Spray tank for a crop drone: 16 litres plus headroom. Datum: craft's centre on the ground, z up. All of it hangs from four M6 screws, entering from above at (±152, ±35, 232) through shelves 90 wide.

- Two battery packs, together 164 x 224 x 68, lie on top, centred at y 20. Their plate, 180 x 264, has M4 screws at x ±60, y −103 and 143, z 256. They are lifted 42, over the tank's top, and then leave toward +y.
- Pump below, 76 wide, y −165 to −42: M4 at x ±31, y −104 and −56, z 122.
- Radars below: M4 at x ±40, y 116 and 156, z 100.
- Filler neck: 98 hole at (0, −256, 295), leaning 8° toward −y. Outlet neck: 36 hole at (0, 45), facing down.
- Legs, 20 thick, at y ±65: x ±239 at z 100, ±166 at z 300.

Full, with packs, 24 kg; landings reach 5 g. Chemicals, sun. 300 a year.

A closed vessel with hollows on every side, 300 times a year, suits rotation moulding. HDPE stands the chemicals, and in a UV-stabilised grade, which must be ordered, the sun. The 3 mm wall follows every hollow, and the mould parts at z 224, near the hull's widest section. Round the spout's front the parting must climb to z 280: the spout reaches 28 further forward there than at 224, and a flat parting would lock it in the upper half. Four spare insert holes in the tail lie across the draw, so their pins come out before the mould opens.

The belly narrows downward and the shoulders upward, clear of the leaning legs. A tunnel, 84 wide with its roof at 122, takes the pump. The lobes beside it join behind, where a sump 14 below the floor holds the outlet, so little spray stays behind.

On top a bay of 186 x 282 holds the packs. It opens to the rear through a gate 110 wide, and a gutter with a 1 % fall drains it. Ledges at z 232 take the shelves.

Screws would strip HDPE, so blind moulded holes take self-tapping brass inserts. The M6 ones are 12 x 18, each loaded with 24 × 9.81 × 5 / 4 = 294 N; their pull-out and tightness need a test. Filler and outlet holes are cut in a jig.

CAD program (build123d, mm):

```python
"""Tank."""

import functools
from collections import namedtuple
from math import cos, hypot, radians, sin, tan
from build123d import *

PITCH = {3: 0.5, 4: 0.7, 5: 0.8, 6: 1, 8: 1.25}  # ISO 261 coarse threads
TANK_WALL, TANK_ROUND, TANK_FLOOR, TANK_TOP = 3, 16, 100, 300
TANK_SIDES = (-90, -57, 0, 20, 90)  # the way that front, cheek, flank, hip and tail face in plan
BELLY_ROWS = [  # z, how far each side stands from the middle, and the radii of the four corners between the sides
    (TANK_FLOOR, 134, 152, 98, 130, 176, 30, 30, 160, 30), (115, 143, 164, 121, 147, 181, 46, 46, 200, 34), (140, 154, 177, 144, 165, 188, 66, 66, 220, 36),
    (175, 168, 191, 162, 180, 197, 70, 70, 220, 34), (226, 186, 209, 171, 193, 209, 36, 36, 160, 24)]
SHOULDER_ROWS = [BELLY_ROWS[-1], (TANK_TOP, 160, 172, 130, 161, 182, 20, 20, 100, 20)]
TUNNEL_W, TUNNEL_Z, TUNNEL_END, LOBE_R = 84, 122, -36, 16  # the pump lies in a tunnel between the belly's two lobes
BOWL_D, BOWL_Z, BOWL_DRAFT = 72, 86, 15  # the sump round the outlet
FILLER_AT, FILLER_LEAN, FILLER_HOLE = (0, -256, 295), 8, 98
SPOUT_ROWS = [(108, -128, -20, 48), (140, -194, -30, 68), (180, -246, -50, 80), (224, -294, -84, 82),
              (255, -317, -125, 73), (280, -322, -160, 67), (316, -318, -186, 63)]  # z, front y, rear y, half width
BAY, BAY_Y, BAY_FLOOR, BAY_GATE = (186, 282), 20, 256, 110  # battery bay, and the width of its rear gate
GUTTER_W, GUTTER_Y, GUTTER_DEPTH, GUTTER_FALL = 20, -90, 10, 0.01  # drains the bay through the gate
LEDGE_X, LEDGE_Z, LEDGE_W = 138, 232, 104
HOLLOW_R, RIM_R, SPOUT_BLEND = 6, 6, 30
OUTLET_Y, OUTLET_HOLE = 45, 36
BEARER_BOLT = (152, 35)
TRAY_SCREW = (60, 123)  # from the middle of the bay
PUMP_SCREWS, RADAR_SCREWS = (31, (-104, -56)), (40, (116, 156))  # x, and the rows in y
TAIL_INSERTS = (43, (204, 162))  # spare: x, and the rows in z
INSERTS = {4: (8, 10, 2.5, 6.5), 6: (12, 18, 4, 10)}  # thread: outside diameter, length, outer pitch and hole
Y = Vector(0, 1, 0)
Z = Vector(0, 0, 1)
BOTH = (1, -1)
Bore = namedtuple("Bore", "at along d depth kind", defaults=("drill",))  # kind: drill, ream, tap (through) or blind (tapped)
TAP_RUNOUT, DRILL_POINT = 2, 140  # pitches of core hole under a blind thread; degrees


def sind(angle):
    return sin(radians(angle))


def cosd(angle):
    return cos(radians(angle))


def tand(angle):
    return tan(radians(angle))


def corners(x, y):
    return [(x, y), (-x, y), (-x, -y), (x, -y)]


def rod(at, along, d, length, mode=Mode.ADD):
    add(Solid.make_cylinder(d / 2, length, Plane(at, z_dir=along)), mode=mode)


def drill(bores):
    for at, along, d, depth, kind in bores:
        rod(at, along, d, depth, Mode.SUBTRACT)
        if kind == "blind":
            core, deep = d - PITCH[d], depth + TAP_RUNOUT * PITCH[d]
            rod(at, along, core, deep, Mode.SUBTRACT)
            add(Solid.make_cone(core / 2, 0, core / 2 / tand(DRILL_POINT / 2), Plane(Vector(at) + along * deep, z_dir=along)), mode=Mode.SUBTRACT)


def facing(at, way):
    """The place of a fastener whose +z points that way."""
    return Plane(at, z_dir=way).location


def between(rows, x):
    """A row on smooth curves through the given rows, which never overshoot them."""
    rates = [[(v - u) / (b[0] - a[0]) for u, v in zip(a, b)] for a, b in zip(rows, rows[1:])]
    slopes = [rates[0], *([2 * p * q / (p + q) if p * q > 0 else 0 for p, q in zip(a, b)] for a, b in zip(rates, rates[1:])), rates[-1]]
    k = max(i for i in range(len(rows) - 1) if rows[i][0] <= x)
    h = rows[k + 1][0] - rows[k][0]
    t = (x - rows[k][0]) / h
    return [(1 + 2 * t) * (1 - t) ** 2 * a + t * (1 - t) ** 2 * h * p + t * t * (3 - 2 * t) * b + t * t * (t - 1) * h * q
            for a, b, p, q in zip(rows[k], rows[k + 1], slopes[k], slopes[k + 1])]


def under(place, d, depth, kind="drill", proud=0):
    """The hole for a fastener at that place."""
    plane = Plane(place)
    return Bore(plane.origin + plane.z_dir * proud, -plane.z_dir, d, depth + proud, kind)


FILLER = Pos(FILLER_AT) * Rot(FILLER_LEAN, 0, 0)


def pebble(faces, radius, grown):
    """The solid inside the faces and their mirror images, with rounded edges, grown all round."""
    with BuildPart() as core:
        Box(1200, 1200, 1200)
        for (x, y, z), (nx, ny, nz) in faces:
            for s in BOTH if nx else (1,):
                split(bisect_by=Plane((s * x, y, z), z_dir=(s * nx, ny, nz)).offset(-radius), keep=Keep.BOTTOM)
        offset(amount=radius + grown, kind=Kind.ARC)
    return core.part


def under_wall(rows, z, wall):
    """The sizes at that height, each with the level thickness of a wall that slopes as it does."""
    low, high = between(rows, max(z - 1, rows[0][0])), between(rows, z + 1)
    return [(size, wall * hypot(1, (b - a) / (high[0] - low[0]))) for size, a, b in zip(between(rows, z), low, high)][1:]


def tank_section(rows, z, wall):
    sizes = under_wall(rows, z, wall)
    sides = [(way, size - thick) for way, (size, thick) in zip(TANK_SIDES, sizes)]
    half = [((d * sind(b) - e * sind(a)) / sind(b - a), (e * cosd(a) - d * cosd(b)) / sind(b - a)) for (a, d), (b, e) in zip(sides, sides[1:])]
    with BuildSketch(Plane.XY.offset(z)) as section:
        Polygon(*half, *((-x, y) for x, y in half[::-1]), align=None)
        for (x, y), (radius, _), (_, a), (_, b) in zip(half, sizes[len(sides):], sizes, sizes[1:]):
            fillet([section.vertices().sort_by_distance((s * x, y))[0] for s in BOTH], radius - (a + b) / 2)
    return section.sketch


def hull_form(wall):
    """A round belly under sloping shoulders."""
    floor, waist, top = TANK_FLOOR + wall, BELLY_ROWS[-1][0], TANK_TOP - wall
    belly = [tank_section(BELLY_ROWS, floor + (waist - floor) * (k / 6) ** 1.5, wall) for k in range(7)]
    rim = tank_section(SHOULDER_ROWS, top, wall)
    with BuildPart() as hull:
        loft(belly)
        loft([belly[-1], rim], ruled=True)
        fillet(hull.edges().filter_by(lambda edge: abs((edge @ 0).Z - (edge @ 1).Z) < 0.01), TANK_ROUND - wall)
    return hull.part


def bowl_form(wall):
    with BuildPart() as bowl:
        with BuildSketch(Plane((0, OUTLET_Y, BOWL_Z + wall))):
            Circle(BOWL_D / 2 - wall * tand(45 - BOWL_DRAFT / 2))
        extrude(amount=2 * (TANK_FLOOR - BOWL_Z), taper=-BOWL_DRAFT)
        fillet(bowl.edges().sort_by(Axis.Z)[0], RIM_R + 2 - wall)
    return bowl.part


def spout_section(z, wall):
    front, rear, half = (size + s * thick for s, (size, thick) in zip((1, -1, -1), under_wall(SPOUT_ROWS, z, wall)))
    return Wire(Edge.make_ellipse((rear - front) / 2, half, Plane((0, (front + rear) / 2, z), x_dir=Y, z_dir=Z)))


def spout_form(wall):
    low, high = SPOUT_ROWS[0][0] + wall, SPOUT_ROWS[-1][0]
    return Solid.make_loft([spout_section(low + (high - low) * k / 12, wall) for k in range(13)])


def tank_inserts():
    """Thread and place of each brass insert."""
    def on_tail(x, z):
        low, y, high = (between(BELLY_ROWS, z + rise)[len(TANK_SIDES)] for rise in (-1, 0, 1))
        return facing((x, y, z), (0, 2, low - high))

    return ([(6, Pos(x, y, LEDGE_Z) * Rot(0, 0, 90)) for x, y in corners(*BEARER_BOLT)] + [(4, Pos(x, BAY_Y + y, BAY_FLOOR)) for x, y in corners(*TRAY_SCREW)]
            + [(4, facing((s * x, y, z), -Z)) for (x, rows), z in ((PUMP_SCREWS, TUNNEL_Z), (RADAR_SCREWS, TANK_FLOOR)) for y in rows for s in BOTH]
            + [(4, on_tail(s * TAIL_INSERTS[0], z)) for z in TAIL_INSERTS[1] for s in BOTH])


def creases(part, rim):
    """The edges at which two faces meet at an angle, but for those in the plane of the rim."""
    normals = {}
    for face in part.faces():
        for edge in face.edges():
            normals.setdefault(edge, []).append(face.normal_at(edge.position_at(0.5)))
    return [edge for edge, (first, *others) in normals.items() if others and first.dot(others[0]) < 0.99 and abs(rim.to_local_coords(edge @ 0.5).Z) > 0.01]


@functools.cache
def tank_form(wall=0):
    """The tank as it leaves the mould, or the room inside its wall."""
    floor = ((0, 0, BAY_FLOOR), (0, 0, -1))
    sky = ((0, 0, TANK_TOP + 40), (0, 0, 1))
    bay = [floor, sky, ((BAY[0] / 2, 0, BAY_FLOOR), (20, 0, -1)), *(((0, BAY_Y + s * BAY[1] / 2, BAY_FLOOR), (0, 20 * s, -1)) for s in BOTH)]
    gate = [((0, 0, BAY_FLOOR + 16), (0, 0, -1)), sky, ((BAY_GATE / 2, 0, BAY_FLOOR + 16), (10, 0, -7)), ((0, 100, 0), (0, -1, 0)), ((0, 260, 0), (0, 1, 0))]
    ledge = [((0, 0, LEDGE_Z), (0, 0, -1)), sky, ((LEDGE_W / 2, 0, LEDGE_Z), (20, 0, -1)), ((0, LEDGE_X, LEDGE_Z), (0, -20, -6)), ((0, 220, 0), (0, 1, 0))]
    gutter = [((0, GUTTER_Y, BAY_FLOOR - GUTTER_DEPTH), (0, -GUTTER_FALL, -1)), sky, ((GUTTER_W / 2, 0, BAY_FLOOR - GUTTER_DEPTH), (10, 0, -7)),
              ((0, GUTTER_Y, BAY_FLOOR - GUTTER_DEPTH), (0, -10, -7)), gate[-1]]
    tunnel = pebble([((0, 0, TUNNEL_Z), (0, 0, 1)), ((0, 0, BOWL_Z), (0, 0, -1)), ((TUNNEL_W / 2, 0, TUNNEL_Z), (10, 0, 6)),
                     ((0, TUNNEL_END, TUNNEL_Z), (0, 10, 6)), ((0, -260, 0), (0, -1, 0))], HOLLOW_R, wall)
    masses, bowl, rim = [hull_form(wall), spout_form(wall)], bowl_form(wall), Plane(FILLER).offset(-wall)
    hollows = [pebble(bay, HOLLOW_R, wall), pebble(gate, HOLLOW_R, wall), pebble(gutter, HOLLOW_R, wall),
               *(pebble(ledge, HOLLOW_R, wall).rotate(Axis.Z, 90 * s) for s in BOTH)]
    with BuildPart() as form:
        for mass in masses:
            add(mass)
        fillet(creases(form.part, Plane.XY.offset(SPOUT_ROWS[-1][0])), SPOUT_BLEND + wall)
        split(bisect_by=rim, keep=Keep.BOTTOM)
        add(bowl)
        fillet(creases(form.part, rim), HOLLOW_R + wall)
        add(tunnel, mode=Mode.SUBTRACT)
        fillet(creases(form.part, rim), LOBE_R - wall)
        for hollow in hollows:
            add(hollow, mode=Mode.SUBTRACT)
        fillet(creases(form.part, rim), RIM_R - wall)
        for thread, place in tank_inserts():
            _, length, _, hole = INSERTS[thread]
            pin = Solid.make_cylinder(hole / 2 + wall, length + 3 + wall, Plane(place).offset(-length - 2 - wall))
            add(pin.fillet(wall + 0.5, [pin.edges().sort_by(Axis(place))[0]]) if wall else pin, mode=Mode.SUBTRACT)
    return form.part


TANK_BORES = [under(FILLER, FILLER_HOLE, TANK_WALL + 1, proud=1), Bore((0, OUTLET_Y, BOWL_Z - 1), Z, OUTLET_HOLE, TANK_WALL + 2)]

outside, room = tank_form(), tank_form(TANK_WALL)
with BuildPart() as tank:
    add(outside)
    add(room, mode=Mode.SUBTRACT)
    drill(TANK_BORES)

result = tank.part
```
